Each motor of a small quadcopter has a speed controller in a nylon tray, and this part closes the tray on its outer side. Datum: centre of the seam, z outward.

- Tray rim: 25 x 18.6 mm outside, corner radius 2, wall 0.8, flat at z = 0. The joint is bonded.
- Two pegs, 1.5 mm across, stand 0.8 above the seam at x = ±9.4, y = -3.2.
- The transistors cover 8.4 x 15 mm round x = -3.4, y = 0 and give off about 2 W. A soft thermal pad and a 0.1 mm insulating film fill the space from them to the seam, and must be pressed evenly.
- The outside lies at the edge of the propeller's wash, is handled by pupils, and should have no sharp edges.
- Needed: 480 a year, with no money for dies.

Most of the heat has to leave through this part. A nylon lid 2 mm thick would drop 2 W x 0.002 m / (0.25 W/mK x 126 mm²), about 127 K, over the transistors. Aluminium drops about 0.2 K, so the lid is also the heat sink.

It is milled from 6061 sheet. The sheet's rolled face becomes the seam and stays flat right across, so it presses the pad evenly and needs no machining except two blind holes. These are 1.6 mm across for the 1.5 mm pegs and 1 mm deep, which clears their tips by 0.2 mm and leaves 1 mm of metal above.

The outline matches the tray's, 25 x 18.6 mm. The lid is 2 mm thick, and a 2 mm radius runs round its whole outer edge, so no corner is left for hands to catch. Black anodising helps it radiate.

CAD program (FreeCAD, mm):

```python
"""ESC lid."""

import FreeCAD as App
import Part
from FreeCAD import Vector

ESC_L, ESC_W, ESC_T, ESC_ROUND = 25, 18.6, 6.9, 2
PEG_X = 9.4
PEG_Y = -3.2
PEG_HOLE = 1.6
PEG_HOLE_L = 1
PEGS = [(side * PEG_X, PEG_Y) for side in (1, -1)]

lid = Part.makeBox(ESC_L, ESC_W, ESC_T, Vector(-ESC_L / 2, -ESC_W / 2, ESC_ROUND - ESC_T))
lid = lid.makeFillet(ESC_ROUND, lid.Edges)
upper = Part.makeBox(2 * ESC_L, 2 * ESC_W, ESC_T, Vector(-ESC_L, -ESC_W, 0))
lid = lid.common(upper)
for x, y in PEGS:
    lid = lid.cut(Part.makeCylinder(PEG_HOLE / 2, PEG_HOLE_L, Vector(x, y, 0)))

result = lid
Part.show(result)
```
